The robot's screen head is a bent steel shell, 1.2 mm thick and 214 mm wide, open at both sides and below; this part closes its right side and ties it to the tray beneath. Seen from the side, with y to the rear and heights from the tray's underside, the shell's outside runs through (324, 0), (347, 14), (284, 118), (187, 118) and (157, 0). The tray is 2 mm thick and reaches from y 162 to 321. M4 screws come up through it 95 mm from the centreline, at y 185 and 300. Someone may lean on the head with 100 N at its roof. It is wiped with disinfectant, and 200 a year are needed.

A 100 N push at the roof, 118 mm up, makes 11.8 N m. Over screws 115 mm apart and two sides, that is about 51 N a screw, which thin sheet can take if the threads are good.

I cut it from 1.2 mm DC01, like the shell, so the two weld evenly and take the same paint. The outline is the shell's, drawn in by its thickness, so the cheek lies inside the bent sheet. Its corners at the shell's three bends have a 1.2 mm radius to follow them.

At the bottom a 21 mm lip folds inward and rests on the tray. Two 5.4 mm holes in it take self-clinching M4 nuts, so the head is screwed on from below. The lip runs from y 162 to 321, the tray's length.

The model, in FreeCAD:

```python
"""Right cheek."""

import FreeCAD as App
import Part
from FreeCAD import Vector

CLINCH_HOLE = {4: 5.4, 5: 6.4, 6: 8.7}  # holes for self-clinching nuts
SKIN = 1.2
BRACKET_T = 2
HEAD_W = 214
HEAD_LINE = [(324, 0), (347, 14), (284, 118), (187, 118), (157, 0)]  # under the screen, screen, roof, face
HEAD_SCREWS, HEAD_LIP, TRAY_Y = [(s * 95, y) for y in (185, 300) for s in (-1, 1)], 21, (162, 321)


def inset(points, t):
    """The line that runs t to the left of the points."""
    path = [Vector(*p) for p in points]
    lefts = [Vector(0, 0, 1).cross((b - a).normalize()) for a, b in zip(path, path[1:])]
    return [p + (m + n) * (t / (1 + m.dot(n))) for p, m, n in zip(path, lefts[:1] + lefts, lefts + lefts[-1:])]


def prism(points, along):
    """The solid that the outline through the points sweeps."""
    return Part.Face(Part.makePolygon(points + points[:1])).extrude(along)


def round_edges(solid, r, middles):
    """The solid with the edges that have these middles rounded to r."""
    edges = [e for e in solid.Edges if any(e.CenterOfMass.distanceToPoint(m) < 0.01 for m in middles)]
    return solid.makeFillet(r, edges)


def strip(t, y, length, *points, r=None):
    """A sheet t thick along y, with its metal left of the three points (x, z), bent up to an inside radius r (or t)."""
    path = [Vector(px, y, pz) for px, pz in points]
    other = [Vector(p.x, y, p.y) for p in inset(points, t)]
    along = Vector(0, length, 0)
    sheet = prism(path + other[::-1], along)
    sheet = round_edges(sheet, (r or t) + t, [path[1] + along * 0.5])
    return round_edges(sheet, r or t, [other[1] + along * 0.5])


def make_left_cheek():
    x, low = HEAD_W / 2, BRACKET_T + 2 * SKIN
    corners = [Vector(x - SKIN, p.x, p.y) for p in inset(HEAD_LINE, SKIN)]
    along = Vector(SKIN, 0, 0)
    cheek = round_edges(prism(corners, along), SKIN, [p + along * 0.5 for p in corners[1:-1]])
    cheek = cheek.cut(Part.makeBox(HEAD_W, 400, 10, Vector(0, 0, low - 10)))
    lip = strip(SKIN, TRAY_Y[0], TRAY_Y[1] - TRAY_Y[0], (x - HEAD_LIP, BRACKET_T), (x, BRACKET_T), (x, low + 2))
    cheek = cheek.fuse(lip).removeSplitter()
    holes = [Part.makeCylinder(CLINCH_HOLE[4] / 2, low, Vector(px, py, 0)) for px, py in HEAD_SCREWS]
    return cheek.cut(holes)


result = make_left_cheek().mirror(Vector(0, 0, 0), Vector(1, 0, 0))
Part.show(result)
```
